A ring joins the clear drum of a pool robot's canister to the block of cyclones above it. It also roofs the water inlet at the drum's rear. Datum: the tops of the drum's screw bosses, z = 0, on the drum's axis.

- Drum: rim at z = -1.3, outer radius 127.5. A 2 mm sponge gasket goes between.
- Five 2.9 mm screws from above: at radius 130.5, at 30, 150, 235 and 305 degrees, and at x -73.5, y 148.
- Inlet outline, its corners rounded by 8, to cover where it lies outside the drum's round wall (x, y): (-68, 96), (-68, 157), (54, 157), (82, 130), (95, 77), (60, 60).
- Twelve cones pass down through it, 35 mm across, centred at radius 102.8, at 15 degrees and every 30 after.
- Six more cones, as wide, pass through its middle at radius 60, at 0 degrees and every 60 after. The water rises between them to the cones' inlets, which lie above the ring.
- Cyclone block: underside at z = 22.5. Its skirt, at radius 110.8 to 112.8, comes down to z = 3 and closes the room between block and ring. Six 3.5 mm screws come up from below at radius 104.3, at 30 degrees and every 60 after, and clamp the stack.
- The full canister hangs through it: 75 N.

The load is light, 75 / 6 = 12.5 N at each upper screw, so the work lies in sealing and in fitting between the cones. ABS is stiff, moulds flat and costs little.

The plate is 3 mm thick and 256 mm across, with the inlet's outline merged into it as a roof. It is screwed down on the drum's bosses, not on the sponge, so the gasket is always squeezed from 2 to 1.3 mm however hard the screws are driven.

Twelve openings of 35.5 mm leave a quarter of a millimetre round each cone. They run into the 194 mm hole in the middle, and between them tongues about 18 mm wide remain. Six of these carry posts, 8.2 mm thick and 19.5 mm tall, which hold the block at its height and lead the long screws up through it.

The posts stand on the upper side only and are cored by pins, so the mould opens straight, without slides.

CAD program (CadQuery, mm):

```python
"""Collar. The dark ring between the drum and the cyclones; it also roofs the inlet.
Its foot lies at z = 238 here, which is z = 0 in the brief."""

import math
import cadquery as cq

WALL, DRAFT, FINE_DRAFT = 2.5, 1, 0.6
TAPPING = {4.2: (8, 3.5, 4.6, 3.3, 8.2), 3.5: (6.6, 2.9, 3.9, 2.8, 7), 2.9: (5.5, 2.4, 3.2, 2.3, 6)}
COLLAR_FOOT, COLLAR_Z, COLLAR_R = 238, 241, 128
INLET = [(-68, 96), (-68, 157), (54, 157), (82, 130), (95, 77), (60, 60)]
COLLAR_SCREWS = [*((130.5 * math.cos(math.radians(a)), 130.5 * math.sin(math.radians(a))) for a in (30, 150, 235, 305)), (-73.5, 148)]
LOBES, LOBE_R = 12, 105
BLOCK_Z = 263
TIP_Z = 181.5
CONE = [(BLOCK_Z - WALL, 41, 0), (COLLAR_Z, 35, 2.2), (222, 24, 7.4), (TIP_Z, 10.2, 13.8)]  # z, diameter, how far an outer cone leans in
STACK_SCREW_R = 104.3


def level(z):
    return cq.Workplane("XY", origin=(0, 0, z))


def obround(d, a, b):
    """A slot of width d between the centres a and b, as thick as the collar."""
    dx, dy = b[0] - a[0], b[1] - a[1]
    return (
        level(COLLAR_FOOT)
        .center((a[0] + b[0]) / 2, (a[1] + b[1]) / 2)
        .slot2D(math.hypot(dx, dy) + d, d, math.degrees(math.atan2(dy, dx)))
        .extrude(COLLAR_Z - COLLAR_FOOT)
    )


inlet_roof = level(COLLAR_FOOT).polyline(INLET).close().extrude(COLLAR_Z - COLLAR_FOOT).edges("|Z").fillet(8)

collar = level(COLLAR_FOOT).circle(COLLAR_R).extrude(COLLAR_Z - COLLAR_FOOT).union(inlet_roof)
for x, y in COLLAR_SCREWS:
    collar = collar.union(obround(8, (x, y), (x * 0.9, y * 0.9 if y < 100 else y)))

collar = collar.cut(level(COLLAR_FOOT).circle(97).extrude(4))
collar = collar.cut(
    level(COLLAR_FOOT)
    .polarArray(LOBE_R - CONE[1][2], 180 / LOBES, 360, LOBES)
    .circle((CONE[1][1] + 0.5) / 2)
    .extrude(4, combine=False)
)

stack_posts = (
    level(COLLAR_Z)
    .polarArray(STACK_SCREW_R, 30, 360, 6)
    .circle(8.2 / 2)
    .extrude(BLOCK_Z - WALL - COLLAR_Z, taper=DRAFT)
)
stack_bores = (
    level(COLLAR_FOOT)
    .polarArray(STACK_SCREW_R, 30, 360, 6)
    .circle((TAPPING[3.5][2] + 0.45) / 2)
    .extrude(BLOCK_Z - COLLAR_FOOT, taper=FINE_DRAFT)
)
collar = collar.union(stack_posts).cut(stack_bores)

collar = collar.cut(level(COLLAR_FOOT).pushPoints(COLLAR_SCREWS).circle(TAPPING[2.9][2] / 2).extrude(3))

result = collar
```
